Please design the contact through which a field robot charges. The robot drives forward onto its station, and two sprung rails rub along the contacts' undersides and press upward. Each contact carries 8 A at 57 V for some six hours a night. It lives in mud, dew and dust under the nose.

Datum: the underside of a plastic block, 114 mm above the ground. The contact passes up through a 6.6 mm hole in 14 mm of plastic. Above that come a washer, a thin M6 nut, a cable lug and a second thin M6 nut, 9 mm together. The two contacts stand 40 mm apart, centre to centre; leave at least 10 mm of air between them. Nothing may hang lower than 100 mm above the ground. We need 40 a year.

A rail has to climb onto this part, press on it and feed current to a cable lug. One turned piece does that without an inner joint to corrode. Free-cutting brass C360 conducts well and threads cleanly, and 5 µm of nickel keeps it from tarnishing.

The head is 24 mm across, which leaves 16 mm of air to its neighbour. It is 5 mm thick, so it hangs 109 mm above the ground. A 2 mm bevel round its edge lets the rail ride up from any side, so the contact can be fitted at any angle.

The M6 stem is 26 mm long: 14 of plastic and 9 of hardware leave 3 mm showing. Across the thread's 20 mm², 8 A is only 0.4 A/mm².

The nickel will wear where the rail rubs, so the contact is a replaceable piece held by nuts.

The part in FreeCAD (millimetres):

```python
"""Dock contact."""

import FreeCAD as App
import Part
from FreeCAD import Vector

CONTACT_D = 24
CONTACT_HEAD = 5
CONTACT_STEM = 26


def profile(points):
    """A closed outline."""
    corners = [Vector(x, 0, z) for x, z in points]
    return Part.Face(Part.makePolygon(corners + corners[:1]))


CONTACT_FRONT = [(CONTACT_D / 2 - 2, -CONTACT_HEAD), (CONTACT_D / 2, 2 - CONTACT_HEAD)]
CONTACT_BACK = [(2.3, CONTACT_STEM), (3, CONTACT_STEM - 0.7), (3, 0), (CONTACT_D / 2, 0)]


def make_dock_contact():
    outline = profile([(0, -CONTACT_HEAD), *CONTACT_FRONT, *CONTACT_BACK[::-1], (0, CONTACT_STEM)])
    return outline.revolve(Vector(0, 0, 0), Vector(0, 0, 1), 360)


result = make_dock_contact()
Part.show(result)
```
